When one wall of the robot's drum torso is taken off for service, something must still tie the lid to the floor at the front. That is this post's job.

Floor and lid are 184 mm apart. An M4 screw comes up through the floor and reaches 8 mm into the post; another comes down through the lid and reaches 6 mm. Both lie on the post's axis, 61.5 mm ahead of the drum's centre. The drum wall's inner face is at 67 mm and a battery tray ends at 55 mm. To the sides, the wall's stiffeners stop 4.5 mm from the axis. Each wall is drawn out sideways, and its edge passes close in front of the post.

The robot may hang by its lid meanwhile: take 280 N of pull on the post alone. Dry indoor use, 30 a year.

A plain round bar needs no clocking and gives the sliding walls no corner to catch on. I take 8 mm bright 6061 bar, faced to 184 mm and tapped M4 at both ends on the lathe.

The diameter is close to what the room allows. A radius of 4 mm leaves 0.5 mm to the stiffeners, 1.5 mm to the drum wall and 2.5 mm to the battery tray.

It is also ample for the load. At the threads the section is π/4 x (8² − 4²) = 38 mm², so 280 N gives 7 MPa.

The threads are 10 mm deep, so neither screw bottoms before it clamps. Both ends have a 0.3 mm chamfer.

CAD program (CadQuery, mm):

```python
"""Lid post."""

import cadquery as cq

PITCH = {2.5: 0.45, 3: 0.5, 4: 0.7, 5: 0.8, 6: 1.0}
LEAD_IN = 0.3
DRUM_H = 184
LID_POST_D = 8
LID_POST_DEPTH = 10


def drilled_depth(d, depth):
    """How deep the tap drill goes for a blind thread."""
    return depth + 2 * PITCH[d]


def tapped_hole(workplane, d, depth):
    """A blind metric thread, down from the workplane."""
    return workplane.cboreHole(d - PITCH[d], d, depth, drilled_depth(d, depth))


post = (
    cq.Workplane("XY")
    .circle(LID_POST_D / 2)
    .extrude(DRUM_H)
    .faces("<Z or >Z")
    .edges()
    .chamfer(LEAD_IN)
)
for end in (">Z", "<Z"):
    post = tapped_hole(post.faces(end).workplane(origin=(0, 0, 0)), 4, LID_POST_DEPTH)

result = post
```
